- This part holds the rubber-like buffer that ends a gantry carriage's travel, one at each end of the beam.
- Beam: flat steel face, 8 mm wall, two M8 threads 30 mm apart along the travel.
- Buffer: 25 mm diameter, 18 mm long, with an M6 stud 8 mm long. Its axis is parallel to the beam, 14 mm off the face, in line with the threads. Its tip stands 50 mm from the midpoint between them.
- Load: 320 kg arriving at 0.25 m/s, 11 J with the motor's rotor, which is geared to it. If the buffer gives 9 mm, the peak is about 2.4 kN.
- Room: the carriage's plate passes 50 mm from the beam's face.
- Workshop air with oil mist. 200 a year.

The buffer's tip is 50 mm from the middle of the screws and the buffer is 18 mm long, so the body reaches 32 mm each way: a block 64 mm long. A 30 x 30 mm section backs the whole 25 mm buffer and leaves 20 mm to the passing plate.

Two M8 screws hold it, with heads sunk 9 mm. An M8 x 30 then puts 9 mm into the 8 mm wall, full thread. At about 20 kN of preload each, friction alone holds some 6 kN against the 2.4 kN blow.

The M6 thread runs 12.5 mm in from the end and breaks into the nearer screw hole, so the tap has a way out. The stud stops 4.5 mm short of that hole.

I mill it from S235 bar, because it is only a squared block with three holes, and zinc plate it against the damp.

CAD program (CadQuery, mm):

```python
"""X stop."""

import cadquery as cq

CLEAR = {4: 4.5, 5: 5.5, 6: 6.6, 8: 9, 10: 11}
CBORE = {4: 8, 5: 10, 6: 11, 8: 14.5, 10: 18}
SINK = {4: 5, 5: 6, 6: 7, 8: 9, 10: 11}

X_STOP_L = 64
X_STOP = 30
X_STOP_HOLES = 30
X_BUFFER_Y = 14

stop = (
    cq.Workplane("XY")
    .box(X_STOP_L, X_STOP, X_STOP, centered=(True, True, False))
    .faces(">Z")
    .workplane(origin=(0, 0, X_STOP))
    .rarray(X_STOP_HOLES, 1, 2, 1)
    .cboreHole(CLEAR[8], CBORE[8], SINK[8])
    .faces(">X")
    .workplane(origin=(X_STOP_L / 2, 0, X_BUFFER_Y))
    .hole(6, (X_STOP_L - X_STOP_HOLES) / 2)
)

result = stop
```
